Behind a partition, a wafer coater stands on a raised table. This deck bears the table and lies over an exhausted chemical bay. Datum: the partition's front face at mid-width; x right, y back, in mm.

- The front lies on a beam (y 0 to 40) with M6 nuts at x ±500, y 20. The partition's foot, 34 deep, is clamped on top by the same screws.
- The back hangs under a rail, 15 above the beam, with M6 nuts at x ±500, y 410.
- Room: 1,240 between posts, back to y 430.
- Four table pillars, 30 across with M6 threads, stand at x ±295, y 55 and 345. They bring 22 kg.
- An exhaust pipe under 3 kg hangs on M8 studs at x −310 and 330, y 180.
- Drives, duct and hoses pass down within x ±270, y 85 to 362.
- Filtered air must fall past both sides of the table, which is 640 wide.
- 30 a year.

Most of what this deck must do is leave room. A window of 550 x 290 mm lets the coater's drives, duct and hoses hang through, and its sides pass 5 mm from the pillars.

The plate is milled from 6061 and 15 mm thick, the step between beam and rail. The weakest part is the 64 mm strip behind the window, since the back hangs on two screws only. Each pillar brings 22 x 9.8 / 4 = 54 N, 205 mm inside its screw: 54 x 205 / (64 x 15² / 6) = 4.6 MPa, which is very little for this alloy.

On each side of the table, 14 slots of 10 x 90 mm let the air fall straight into the exhausted bay.

The pillars are screwed from below through 6.6 mm holes. The exhaust pipe's studs screw into M8 threads in the plate, so nothing stands up on the deck there. At 1,236 mm the deck has 2 mm to each post.

The model, in CadQuery:

```python
"""Rear deck, with its top on z = 0. The partition's front face, the brief's y 0, lies at y = 180 here."""

import cadquery as cq


def row(count, pitch, middle=0):
    return [middle + (k - (count - 1) / 2) * pitch for k in range(count)]


CLEAR = {2.5: 2.9, 3: 3.4, 4: 4.5, 5: 5.5, 6: 6.6, 8: 9}
WIDTH, DEPTH = 1400, 1300
CELL = 40
POST = 80
OPEN_X, OPEN_Y = WIDTH / 2 - POST, DEPTH / 2 - POST
INNER_SLOT_Y = OPEN_Y + CELL / 2
MULLION_Y = 160
MULLION_REAR = MULLION_Y + CELL / 2
DECK_T = 15
ROBOT_AT = (0, -155)
COATER_RADIUS = 515
DECK_EDGE_Y = OPEN_Y + CELL - 1
REAR_DECK_SCREWS = [(x, y) for x in (-500, 500) for y in (MULLION_Y + CELL, INNER_SLOT_Y)]
DECK_VENT, DECK_VENT_PITCH = (10, 90), 24
TABLE_Y = 20
TABLE_PILLARS = (590, 290)
HEADER_HANGERS = (-310, 330)
HEADER_Y = ROBOT_AT[1] + COATER_RADIUS
TABLE_MIDDLE_Y = HEADER_Y + TABLE_Y

pillar_screws = [
    (i * TABLE_PILLARS[0] / 2, TABLE_MIDDLE_Y + j * TABLE_PILLARS[1] / 2)
    for i in (-1, 1)
    for j in (-1, 1)
]
vents = [(s * x, y) for s in (-1, 1) for x in row(7, DECK_VENT_PITCH, 470) for y in (320, 470)]

table_opening = (
    cq.Workplane("XY")
    .moveTo(0, TABLE_MIDDLE_Y + 20)
    .rect(TABLE_PILLARS[0] - 40, TABLE_PILLARS[1])
    .extrude(-DECK_T)
    .edges("|Z")
    .fillet(15)
)
vent_slots = (
    cq.Workplane("XY")
    .pushPoints(vents)
    .rect(*DECK_VENT)
    .extrude(-DECK_T)
    .edges("|Z")
    .fillet(4.5)
)

result = (
    cq.Workplane("XY")
    .moveTo(0, (MULLION_REAR + DECK_EDGE_Y) / 2)
    .rect(2 * OPEN_X - 4, DECK_EDGE_Y - MULLION_REAR)
    .extrude(-DECK_T)
    .pushPoints(REAR_DECK_SCREWS + pillar_screws)
    .circle(CLEAR[6] / 2)
    .cutBlind(-DECK_T)
    .pushPoints([(x, HEADER_Y) for x in HEADER_HANGERS])
    .circle(8 / 2)
    .cutBlind(-DECK_T)
    .cut(table_opening)
    .cut(vent_slots)
)
```
